Two pull handles are needed on the removable front panel of a hospital cabinet, 400 pieces a year. Each is held from behind by two M4 screws, 105 mm apart one above the other, through 1.5 mm sheet. A gloved hand lifts the panel off by them, at up to 100 N a handle, and an opened door comes to rest against one. They are wiped with disinfectant every day.

A bent rod makes a handle in one piece with nothing to trap dirt. Stainless 304 needs no coat that a swinging door could chip, so the rod is only tumbled after bending.

The rod is 7.94 mm thick. A pull of 100 N at mid-span gives at most 100 × 105 / 4 = 2,625 N mm, and 2,625 / 49.1 = 53 MPa. Its axis stands 30 mm off the panel, which leaves 26 mm for gloved fingers, and there is 97 mm between the legs for the whole hand.

Both bends have a 12 mm radius at the rod's axis, so one tool makes them. That leaves 18 mm of straight leg, enough for an M4 thread 9 mm deep and its drill point to end before the bend. The wall round the thread is still 2 mm.

The part in build123d (millimetres):

```python
"""Door handle."""

from functools import cache
from typing import NamedTuple
from build123d import *

PY = (0, 1, 0)
PZ = (0, 0, 1)


def turned(outside, inside=()):
    """A revolve through (diameter, z) points that rise in z; inside is the bore."""
    back = list(inside)[::-1] or [(0, outside[-1][1]), (0, outside[0][1])]
    with BuildPart() as part:
        with BuildSketch(Plane.XZ) as section:
            Polygon(*dict.fromkeys((d / 2, z) for d, z in [*outside, *back]), align=None)
        revolve(section.sketch, Axis.Z)
    return part.part


def mouth(at, way):
    """The place of something that goes in at a point along a way; its -z points that way."""
    return Plane(at, x_dir=Vector(way).cross(Vector(PZ if abs(way[2]) < 0.9 else PY)), z_dir=-Vector(way)).location


PITCH = {3: 0.5, 4: 0.7, 5: 0.8, 6: 1, 8: 1.25, 10: 1.5, 12: 1.75}
TAP_DRILL = {3: 2.5, 4: 3.3, 5: 4.2, 6: 5, 8: 6.8, 10: 8.5, 12: 10.2}
CLEAR = {3: 3.4, 4: 4.5, 5: 5.5, 6: 6.6, 8: 9, 10: 11, 12: 13.5}
LEAD_IN = 0.5


class Cut(NamedTuple):
    """A machined feature: its mouth, the way into the metal, its diameter and depth, or its outline."""
    kind: str
    at: tuple
    way: tuple
    d: float
    depth: float
    outline: object = None
    pitch: float = None  # of a fine thread


def tapped(points, way, m, depth, pitch=None):
    return [Cut("tap", p, way, m, depth, pitch=pitch) for p in points]


def pilot_depth(cut):
    """How deep the drill's full diameter goes under a tap or reamer."""
    return cut.depth + (3 * (cut.pitch or PITCH[cut.d]) if cut.kind == "tap" else 0.6)


def pilot_drill(cut):
    if cut.kind == "tap":
        return round(cut.d - cut.pitch, 1) if cut.pitch else TAP_DRILL[cut.d]
    return round(cut.d - (0.2 if cut.d <= 13 else 0.5), 1)


def cutter(cut):
    if cut.outline:
        return Solid.extrude(cut.outline, Vector(cut.way) * (-cut.depth if cut.kind == "face" else cut.depth))
    d, depth, point = cut.d, cut.depth, 0.3
    if cut.kind in ("tap", "ream"):
        core, end = pilot_drill(cut), pilot_depth(cut)
        shape = [(0, -end - point * core), (core, -end), (core, -depth), (d, -depth), (d, 0)]
    elif cut.kind == "countersink":
        shape = [(CLEAR[d], -depth), (CLEAR[d], (CLEAR[d] - 2.24 * d) / 2), (2.24 * d, 0)]
    elif cut.kind == "flare":
        shape = [(d, -depth), (d + 2 * depth, 0)]
    elif cut.kind == "seat":
        shape = [(d, -depth), (d, -LEAD_IN), (d + 2 * LEAD_IN, 0)]
    else:
        shape = [(0, -depth - point * d * (cut.kind == "drill")), (d, -depth), (d, 0)]
    return mouth(cut.at, cut.way) * turned(shape)


def machine(cuts):
    """Takes the features out of the part that is being built."""
    for kind in dict.fromkeys(c.kind for c in cuts):
        add([cutter(c) for c in cuts if c.kind == kind], mode=Mode.SUBTRACT)


HANDLE_SPAN = 105
HANDLE_RISE = 30
HANDLE_D = 7.938
HANDLE_BEND = 12
HANDLE_HOLES = tapped([(0, side * HANDLE_SPAN / 2, 0) for side in (1, -1)], PZ, 4, 9)


def bent(corners, radius, d, bore=0):
    """Rod or tube through corners, with one bend radius."""
    with BuildPart() as part:
        with BuildLine() as path:
            FilletPolyline(*corners, radius=radius)
        with BuildSketch(Plane(corners[0], z_dir=Vector(corners[1]) - Vector(corners[0]))) as section:
            Circle(d / 2)
            if bore:
                Circle(bore / 2, mode=Mode.SUBTRACT)
        sweep(section.sketch, path.line)
    return part.part


@cache
def make_door_handle():
    half = HANDLE_SPAN / 2
    with BuildPart() as part:
        add(bent([(0, -half, 0), (0, -half, HANDLE_RISE), (0, half, HANDLE_RISE), (0, half, 0)], HANDLE_BEND, HANDLE_D))
        machine(HANDLE_HOLES)
    return part.part


result = make_door_handle()
```
